Sixteen MOSFETs switch the negative line of a 48 V battery pack that has no fan. Design the part that takes their heat to the still air behind the front panel, where the room outside may have 35 °C.

The circuit board stands upright and is 100 mm wide. Measure from the middle of the MOSFET group, on the board's face. There are two horizontal rows of eight, 18 mm apart, at a pitch of 11.5 mm. Each case is 9.9 mm wide, 11.7 mm high and 2.3 mm thick. Their resistance is 1.5 mΩ at 25 °C and about 1.5 times as much at 100 °C. Hot, at 150 A, they give off 150² x 2 x 1.5 x 1.5 mΩ / 8 = 12.7 W together.

A soft thermal pad, 92 x 32 x 1 mm, goes between cases and sink. The board has M3 holes at 41.5 mm to each side and 26 mm above and below, with 3 mm spacers on them.

Another board, 6 to 7.6 mm in front of the face, begins 51.5 mm above the middle, a cable lug begins 72 mm below it, and wires pass 18 mm in front of the face. We need 200 a year.

With 12.7 W and no fan, the sink needs surface and an upward draught. A finned aluminium profile gives both; it is sawn to 100 mm and drilled in a jig.

The base is 94 mm wide, which covers the 90.4 mm of the MOSFET rows, and 2.5 mm thick. Twelve fins, 1.5 mm thick at a pitch of 6.4 mm, rise 5.5 mm from it. They run vertically, so warm air can rise between them. The other board's edge stands 1.5 mm above them and leaves 3.4 mm of the gaps' 5.5 mm depth open in front of it, so part of the air must leave forward. Fins and base offer about 226 cm² to the air, 2.4 times as much as a flat plate of this size. At about 6 W/m²K in still air, 12.7 W would warm this surface by about 94 K, to some 129 °C in a 35 °C room. That is the limit of ordinary board laminate, so the sink alone does not suffice for a lasting 150 A. The board sheds part of the heat, so the true rise is still to be tested, at 150 A and before the profile is ordered. If the board gets hotter than 105 °C, the fins must be 4 mm higher: that gives 322 cm² and about 66 K, and still ends 3 mm short of the wires.

The outer 11 mm of the base on each side have no fins. The four 3.4 mm holes lie there, with room for the screw heads.

On its 3 mm spacers the base stands 0.7 mm above the cases, so the 1 mm pad is squeezed by 0.3 mm and the screws cannot crush the MOSFETs. The whole reaches 11 mm from the board, well short of the wires.

The model, in FreeCAD:

```python
"""Heat sink. Finned profile over the MOSFETs; the fins stand upright in the pack.
Origin: middle of the base's underside, 3 mm in front of the board's face; y is up, z points away from the board"""

import FreeCAD as App
import Part
from FreeCAD import Vector

CLEAR = {3: 3.4, 4: 4.5, 5: 5.5, 6: 6.6, 8: 9, 10: 11}
SINK_W = 94
SINK_L = 100
SINK_BASE = 2.5
SINK_H = 8
FINS, FIN_T, FIN_PITCH = 12, 1.5, 6.4
SINK_SCREW_X, SINK_SCREW_DZ = 41.5, 26

base = Part.makeBox(SINK_W, SINK_L, SINK_BASE, Vector(-SINK_W / 2, -SINK_L / 2, 0))
fins = []
for i in range(FINS):
    x = (i - (FINS - 1) / 2) * FIN_PITCH
    fins.append(Part.makeBox(FIN_T, SINK_L, SINK_H, Vector(x - FIN_T / 2, -SINK_L / 2, 0)))
sink = base.multiFuse(fins).removeSplitter()

holes = [
    Part.makeCylinder(CLEAR[3] / 2, SINK_H + 2, Vector(x, y, -1))
    for x in (-SINK_SCREW_X, SINK_SCREW_X)
    for y in (-SINK_SCREW_DZ, SINK_SCREW_DZ)
]
sink = sink.cut(Part.makeCompound(holes))

result = sink
Part.show(result)
```
